Needed: 4,000 a year of the rod that carries the spring force out of the arm's balancer.

Zero is the front face of the spring plate. The plate is 20 mm thick there, lies behind zero and is bored 32 mm. A lock nut, M30×2 and 24 mm high, holds it from behind. At 545 mm the rod meets the flat end of a forged eye, tapped M30×2 with 40 mm of thread.

Between them the rod slides through a bronze bush, 45 mm in bore and 98 long, and past a wiper with a rubber lip. The stroke is 201 mm, at up to 0.4 m/s. The pull varies between 14.6 and 23.7 kN with every swing of the arm. The outer length stands in grinding dust.

This is a tension rod whose surface also has to seal and slide. The shank is 44.92 mm, which gives 0.08 mm of play in the bush. It is ground and hard-chromed, so that dust does not score it and the wiper's lip lasts.

Both ends step down to M30×2. The shoulder at zero seats the spring plate, centred on a 31.96 mm land, and the shoulder at 545 mm stops the eye. A relief of 27 mm ends each thread. It is the weakest section: 23,700 ÷ 573 = 41 MPa, low for 42CrMo4 even under a pull that changes with each swing.

The rear thread runs on to 52 mm behind zero, 8 past the nut. The front one puts 31 mm of thread into the eye, one diameter.

A bright bar close to the shank's size needs turning only at its two ends.

CAD program (CadQuery, mm):

```python
"""Balancer rod."""

import cadquery as cq

LEAD = 0.5
SLIP = 0.04

ROD_D = 45
ROD_THREAD = 30
ROD_SPAN = 545
PLATE_WEB = 20
ROD_THREADS = ((-52, -PLATE_WEB - 1), (ROD_SPAN + 5, ROD_SPAN + 36))


def rod(diameter, start, end):
    return cq.Workplane("XY", origin=(0, 0, start)).circle(diameter / 2).extrude(end - start)


result = (
    rod(ROD_THREAD, *ROD_THREADS[0]).faces("<Z").edges().chamfer(LEAD)
    .union(rod(27, ROD_THREADS[0][1], -16))
    .union(rod(32 - SLIP, -16, 0).faces("<Z").edges().chamfer(LEAD))
    .union(rod(ROD_D - 0.08, 0, ROD_SPAN).edges("%CIRCLE").chamfer(LEAD))
    .union(rod(27, ROD_SPAN, ROD_THREADS[1][0]))
    .union(rod(ROD_THREAD, *ROD_THREADS[1]).faces(">Z").edges().chamfer(LEAD))
)
```
